This upright carries the rear of a turning drum in a litter box. Sizes are in mm from the floor under the drum's middle: x right, y rearward, z up. The drum's collar, 139 across, turns at z 273.5 between thrust ribs at y 231.2 and 241.8, and must lift out upward. It brings 80 N down, 46 N rearward and 140 N sideways. A hinged arch pivots at (−83, 282.5) and needs a hand-released catch on the right. A gearmotor sits behind y 234.5, its shaft at z 113.1 and M3 holes at x ±14, z 122.1 and 80.1; its pinion's teeth see 144 N. A camera pod, 38 × 78, looks forward at (107, 273.5). Two small sensor boards go behind the front wall; two more, for a light beam across the bin, stand at x ±76.5, y 261.5. A 2.5 mm cover on seven screws shuts the piece from behind; its hump over the gearmotor and its caps over the beam's boards reach into hollows in the bin's front. The base offers screws upward at y 236.5, x ±80 and ±135, and lugs in front at (±58, 116) and (±146.5, 246). A waste bin begins at y 253. Litter dust is everywhere; 50,000 a year.

Only about 22 mm lies between the collar's front rib and the bin, so stiffness must come from ribs. I make an ABS tray, 18 mm deep and open to the rear, with a 3 mm front wall. Upright ribs at x ±25 and ±58 lead the drum's thrust down toward the lower lugs, and four screws in front tie the piece to the base.

The saddle is a half ring 10 mm wide and 0.3 mm larger in radius than the collar. A gutter runs round it, and a second half ring shuts the hollow off from falling litter.

The catch is moulded on: an arm 2.8 mm thick with a 2.1 mm barb, 36 mm above its root. Pushing it clear strains the root by 1.5 × 2.8 × 2.1 / 36² = 0.7 %, which ABS bears for occasional use. But in sharp corners at the root, of 0.1 mm radius or so, the strain would peak at nearly three times that, 1.9 %, and a crack would start. Both corners therefore have a radius of 0.5 mm, which holds the peak to about 1.6 times, or 1.1 %, and that ABS still bears; the arch's foot, 0.5 mm from the arm, leaves room for no more.

Apart from the four tie bosses in front, bosses, pegs and pivot point to the rear, so one core forms them and the motor goes in from the same side. Only the sole, with its upright screw holes, needs a slide.

The model, in CadQuery:

```python
"""Rear support. Carries the drum's saddle, the gearmotor, the lock, the pod and the sensors."""

from math import cos, hypot, radians, sin, tan
import cadquery as cq

HEIGHT, DRUM_R = 530, 256.5
AXIS = HEIGHT - DRUM_R
POD_X = 107
MODULE = 2
GEAR_TEETH = 139
PINION_TEETH = 21
PINION_Z = AXIS - MODULE * (GEAR_TEETH + PINION_TEETH) / 2 - 0.4  # lower by the journal's play and the wheel's run-out
DISCHARGE = 320
TRACKS = [(119, 250, 0), (96, 295, DISCHARGE)]  # home and discharge, each on a radius of its own: radius, angle of the sensor, turn of the drum
MOTOR_HOLES = [(x, z) for x in (-14, 14) for z in (9, -33)]
JOURNAL_R = 69.5
SADDLE_W = 10
RUNNING = 0.3
GUTTER_R = 76.5
WALL = 3
UNDER = 7
DECK = 110
FLOOR = UNDER + WALL
CORNER = WALL / 2
HORN_PLAN, HORN_TOP, HORN_DRAFT = [(140, 180.5), (205, 180.5), (205, 203), (180, 231.2), (140, 231.2)], 240, 0.6  # the gear's guards
TOWER_Y, TOWER_BACK, TOWER_W, TURRET_X, TURRET_TOP, PLATE = 231.5, 249.5, 150, 84.5, AXIS + 60, 2.5
TOWER_IN = TOWER_Y + WALL
TOWER_RIBS, TOWER_RIBS_LOW, TOWER_BEAM, TOWER_RIB = (25, 58), (51, 62), AXIS - 27.5, 2  # x and lower end of the upright ribs, z of the level one, their thickness
TIES = [(s * x, z) for s in (-1, 1) for x, z in ((TOWER_RIBS[1], DECK + 6), (146.5, HORN_TOP + 6))]  # screws that hold the support to the deck and the guards
TOWER_FEET = [(x, TOWER_Y + 5) for x in (-135, -80, 80, 135)]
TOWER_SCREWS = [(-139, 45), (139, 45), (-139, AXIS - 12), (139, TURRET_TOP - 12), (-TOWER_RIBS[1], 190), (TOWER_RIBS[1], 190), (TURRET_X + 10, TURRET_TOP - 12)]
BEAM_X, BEAM_Y, BEAM_Z = 76.5, 263.5, 180  # the bin's beam: inside the bin, under the spout and below the sill
PIVOT = (-83, 9)
PIVOT_D = 6.7
CATCH_X = 77.5
CATCH_T = 2.8
CATCH_BARB = 2.1
CATCH_Z = 36
CATCH_TIP = 64
CATCH_ROOT = 0.5  # radius at the foot of the catch's arm; the arch's foot leaves room for no more
POD_W = 38
POD_H = 78
POD_EAR = 46
POD_SEAT = 238
PCB = 1.6
CARD_SCREW = (-2, 0)
CARD_PEG = (3.5, -4.3)
CARD_EYE = 10.5
PILOT = {2.2: 1.7, 2.9: 2.3, 3.5: 2.7}
BOSS = {2.2: 5, 2.9: 6.4, 3.5: 7.6}
UP = (0, 0, 1)
DOWN = (0, 0, -1)
REAR = (0, 1, 0)
FRONT = (0, -1, 0)


def across(y):
    """The workplane at y, with x to the right and z up; its normal looks to the front."""
    return cq.Workplane("XZ", origin=(0, y, 0))


def polar(r, angle, y=0, z=0):
    return cq.Vector(r * cos(radians(angle)), y, z + r * sin(radians(angle)))


def group(solids):
    """Several solids on one workplane, to be joined or cut together."""
    return cq.Workplane().newObject(solids)


def rod(at, way, d, length, draft=0.0):
    """A round boss or hole, d across at its start, that grows by its draft along way."""
    at, way = cq.Vector(at), cq.Vector(way)
    if draft:
        return cq.Solid.makeCone(d / 2, d / 2 + length * tan(radians(draft)), length, at, way)
    return cq.Solid.makeCylinder(d / 2, length, at, way)


def rib(at, way, along, long, thick, length, draft=0.6):
    """A flat rib with its crest, long x thick, at at; it thickens along way toward its root."""
    grow = 2 * length * tan(radians(draft))
    crest = cq.Workplane(cq.Plane(at, along, way)).rect(long, thick)
    return crest.workplane(offset=length).rect(long + grow, thick + grow).loft(ruled=True).val()


def drafted(outline, way):
    """Makes a prism that narrows by its draft; way is its length and direction."""
    def prism(draft):
        reach = cq.Vector(way)
        end = outline.offset2D(-reach.Length * tan(radians(draft)), "intersection")[0]
        return cq.Solid.makeLoft([outline, end.translate(reach)], True)
    return prism


def tie_y(z):
    """Where the lugs of the deck and the guards meet the rear support."""
    return HORN_PLAN[-1][1] - (z - DECK) * tan(radians(HORN_DRAFT))


HALL_CARDS = [cq.Plane(polar(r, angle, TOWER_IN + 3.5 + PCB, AXIS - CARD_EYE), UP, FRONT) for r, angle, _ in TRACKS]
BEAM_CARDS = [cq.Plane((s * BEAM_X, BEAM_Y - PCB - 0.4, BEAM_Z + CARD_EYE + 1), DOWN, REAR) for s in (-1, 1)]


def on_card(card, spot, z):
    return card.toWorldCoords((*spot, z))


def card_mount(card, face, reach):
    """The screw boss and the peg of a sensor board that lies on them with its top (face 1) or its underside (face 0)."""
    way = card.zDir * (2 * face - 1)
    screw, peg = (on_card(card, spot, face * PCB) for spot in (CARD_SCREW, CARD_PEG))
    return [rod(screw, way, BOSS[2.2], reach + 0.5, 1), rod(peg, way, 3.4, reach + 0.5, 1), rod(peg, way * -1, 1.9, 2.2)], rod(screw, way, PILOT[2.2], 5.5)


def tower_outline(y, inset, low):
    w, x = TOWER_W - inset, TURRET_X + inset
    points = [(-w, y, low), (w, y, low), (w, y, TURRET_TOP - inset), (x, y, TURRET_TOP - inset), (x, y, AXIS - inset), (-w, y, AXIS - inset)]
    face = cq.Face.makeFromWires(cq.Wire.makePolygon([cq.Vector(p) for p in points], close=True))
    return face.fillet2D(10 - inset, [v for v in face.Vertices() if v.Z > TURRET_TOP - 10 or v.Z > AXIS - 10 and v.X < 0]).outerWire()


def catch_line(x):
    """The height of the catch's face over the axis; it lies square to the way that the lock swings."""
    return CATCH_Z + (x - CATCH_X) * (CATCH_Z - PIVOT[1]) / (CATCH_X - PIVOT[0])


def tower_pockets():
    """The rear support's hollow, between its rim, the half ring that shuts the spout off from the boards, and the deep ribs that take the drum's thrust to the ties."""
    depth, ring, low_edge = TOWER_BACK - TOWER_IN, GUTTER_R + 2.5, FLOOR + WALL - 0.2
    outline = tower_outline(TOWER_BACK, WALL - 0.2, low_edge)
    hollow = cq.Workplane(obj=cq.Solid.extrudeLinear(outline, [], cq.Vector(0, -depth, 0)))
    hollow = hollow.cut(across(TOWER_BACK).center(0, AXIS).circle(ring).extrude(depth))
    for x, low in zip(TOWER_RIBS, TOWER_RIBS_LOW):
        spots = [(s * x, (low + AXIS) / 2) for s in (-1, 1)]
        hollow = hollow.cut(across(TOWER_BACK).pushPoints(spots).slot2D(AXIS - low, TOWER_RIB, 90).extrude(depth))
    hollow = hollow.cut(across(TOWER_BACK).center(-TOWER_W / 2, TOWER_BEAM).rect(TOWER_W, TOWER_RIB).extrude(depth))

    def sharp(edge):
        """The corners at the floor, along the level rib and on the half ring."""
        c = edge.Center()
        return c.z < low_edge + 0.01 or abs(c.z - TOWER_BEAM) < TOWER_RIB / 2 + 0.01 or hypot(c.x, c.z - AXIS) < ring + 0.01

    hollow = hollow.edges("|Y").filter(sharp).fillet(CORNER + 0.3)
    pockets = [drafted(wire, (0, -depth, 0))(0.6) for wire in hollow.faces(">Y").wires().vals()]
    return cq.Workplane(obj=cq.Compound.makeCompound(pockets)).faces("<Y").edges().fillet(CORNER)


deep, seat = TOWER_BACK - TOWER_Y, JOURNAL_R + RUNNING
pivot = cq.Vector(PIVOT[0], TOWER_Y, AXIS + PIVOT[1])
tower = cq.Workplane(obj=cq.Solid.makeLoft([tower_outline(TOWER_Y, 0, FLOOR), tower_outline(TOWER_BACK, 0.2, FLOOR)], True))
tower = tower.cut(tower_pockets())

# The saddle, and the gutter round it
tower = tower.cut(rod((0, TOWER_Y - 1, AXIS), REAR, 2 * seat, deep + 2, 0.55))
gutter = (
    cq.Workplane("XY", origin=(0, 0, AXIS))
    .polyline([(seat + 2.7, TOWER_IN), (GUTTER_R - 0.15, TOWER_IN), (GUTTER_R, TOWER_BACK), (0, TOWER_BACK), (0, TOWER_Y + SADDLE_W), (seat + 2.6, TOWER_Y + SADDLE_W)])
    .close()
    .revolve(360, (0, 0, 0), (0, 1, 0))
)
tower = tower.cut(gutter)
tower = tower.edges("%CIRCLE").filter(lambda e: abs(e.Center().y - TOWER_IN) < 0.001 and seat < e.radius() < GUTTER_R).fillet(CORNER)

# The lock's ear and pivot, and its catch: a springy arm whose square barb has a lead-in above
tower = tower.union(across(TOWER_IN).center(pivot.x, pivot.z - 7).slot2D(32, 18, 90).extrude(WALL))
tower = tower.union(rod(pivot + cq.Vector(0, deep, 0), FRONT, PIVOT_D - 0.3, deep - 1, 0.5))
right, barb = CATCH_X + CATCH_T, CATCH_X - CATCH_BARB
catch = [(CATCH_X, -1), (right, -1), (right, CATCH_TIP), (CATCH_X, CATCH_TIP), (CATCH_X, CATCH_Z + 7), (barb, CATCH_Z + 0.6), (barb, catch_line(barb)), (CATCH_X, CATCH_Z)]
catch_outline = cq.Wire.makePolygon([cq.Vector(x, TOWER_Y, AXIS + z) for x, z in catch], close=True)
tower = tower.union(drafted(catch_outline, (0, deep, 0))(0.55))
# The arm is as deep as the tray, so that the rounding on both sides of its root runs out at front and back
root = cq.Vector(CATCH_X + CATCH_T / 2, TOWER_Y + deep / 2, AXIS)
tower = tower.edges().filter(lambda e: (e.positionAt(0.5) - root).Length < 2).fillet(CATCH_ROOT)

# Screw bosses
tower = tower.union(group([rod((x, TOWER_BACK - PLATE, z), FRONT, BOSS[2.9], deep - PLATE - 1, 0.7) for x, z in TOWER_SCREWS]))
tower = tower.cut(group([rod((x, TOWER_BACK - PLATE, z), REAR, 11, PLATE, 5) for x, z in TOWER_SCREWS]))
tower = tower.cut(group([rod((x, TOWER_BACK, z), FRONT, PILOT[2.9], deep - 2.5) for x, z in TOWER_SCREWS + [(pivot.x, pivot.z)]]))
tower = tower.union(group([rod((x, TOWER_IN + 7, z), FRONT, BOSS[2.9], TOWER_IN + 7 - TOWER_Y, 0.7) for x, z in TIES]))
tower = tower.union(group([rod((x, tie_y(z), z), REAR, BOSS[2.9], TOWER_Y + 1 - tie_y(z), 1) for x, z in TIES]))
tower = tower.cut(group([rod((x, tie_y(z), z), REAR, PILOT[2.9], 8.3) for x, z in TIES]))
tower = tower.union(group([rib((x, y + 3.8, FLOOR + 7), FRONT, UP, 12, 7.2, 7, 1) for x, y in TOWER_FEET]))
tower = tower.cut(group([rod((x, y, FLOOR), UP, PILOT[3.5], 12) for x, y in TOWER_FEET]))
tower = tower.union(group([rod((POD_X, POD_SEAT, AXIS + s * POD_EAR), FRONT, BOSS[2.2], 4, 1) for s in (-1, 1)]))
tower = tower.cut(group([rod((POD_X, POD_SEAT, AXIS + s * POD_EAR), FRONT, PILOT[2.2], 5.3) for s in (-1, 1)]))
for card, face, reach in [(c, 1, 3.5) for c in HALL_CARDS] + [(c, 0, c.origin.y - TOWER_IN) for c in BEAM_CARDS]:
    mount, pilot = card_mount(card, face, reach)
    tower = tower.union(group(mount)).cut(pilot)
tower = tower.cut(group([rod(on_card(card, CARD_SCREW, TOWER_Y - card.origin.y), REAR, 3.4, card.origin.y - TOWER_Y - 7, -1) for card in BEAM_CARDS]))

# Openings for the pod, the cables and the gearmotor
tower = tower.cut(across(TOWER_Y).center(POD_X, AXIS).rect(POD_W + 0.4, POD_H + 0.4).extrude(-(WALL + CORNER)).edges("|Y").fillet(5.2))
tower = tower.cut(across(TOWER_IN).center(0, 31).rect(130, 28).extrude(WALL).edges("|Y").fillet(6))
tower = tower.cut(across(TOWER_IN).center(0, PINION_Z).circle(6.1).extrude(WALL))
tower = (
    tower.copyWorkplane(across(TOWER_Y))
    .pushPoints([(x, PINION_Z + z) for x, z in MOTOR_HOLES])
    .cskHole(2 * 1.7, 2 * 3.36, 90, depth=WALL)
)

result = tower
```
